Turning the lever on an incubator's outer door moves a latch cam on the door's inner side. This shaft joins the two through the insulated door.

Distances are from the door's outer face:
- The plastic lever is moulded round the shaft, from 19.5 to 49 mm in front.
- Bearings with 10.2 mm bores: up to 19 mm in front, and from 18.5 to 25 mm behind.
- The cam is a 5 mm plate whose front face lies 37 mm behind. Its hole is 10.2 mm with flats 7.2 mm apart. An M5 x 10 screw with a 1.2 mm washer holds it.
- A coil spring round the shaft pushes the cam away from the door's face.
- Latch torque up to 2 N m.
- A user may pull the lever outward with 100 N, 142 mm from the axis.
- Damp air.
- 1,500 a year.

The pull on the lever sets the diameter. If the shaft took it alone, 100 N at 142 mm would give 14 N m and 145 MPa in a 10 mm bar, which 303 stainless bears. It also turns well and doesn't rust.

So it is a plain 10 mm bar, 90.8 mm long, which fits both bearings without steps. The end inside the lever is called up as knurled, so that the plastic can't slip on it.

At the other end two milled flats, 7 mm apart, drive the cam and leave shoulders 1.5 mm wide for it to seat on. The flats are 4.8 mm long for a 5 mm cam. The screw's washer therefore presses on the cam before it reaches the shaft's end, and the cam can't rattle.

The M5 thread is 11 mm deep, enough for the screw. It leaves 1 mm of wall beside each flat, which is thin but only has to carry the 2 N m of the latch.

The part in CadQuery (millimetres):

```python
"""Spindle. Knurled where the lever is moulded on; two flats and an M5 hole for the cam"""

import cadquery as cq

CAM_Y = -35
DOOR_Y = -72
SPINDLE_D = 10
SPINDLE_TOP = 49
SPINDLE_END = 4.8
FLATS = 7
CAM_TAP = 11
SHOULDER = DOOR_Y - CAM_Y

end = cq.Workplane("XY", origin=(0, 0, SHOULDER - SPINDLE_END))

spindle = end.circle(SPINDLE_D / 2).extrude(SPINDLE_TOP - SHOULDER + SPINDLE_END)
flats = end.rarray(FLATS + 4, 1, 2, 1).rect(4, SPINDLE_D).extrude(SPINDLE_END)
tap = end.circle(5 / 2).extrude(CAM_TAP)
drill = end.circle(4.2 / 2).extrude(CAM_TAP + 3)

result = spindle.cut(flats).cut(tap).cut(drill)
```
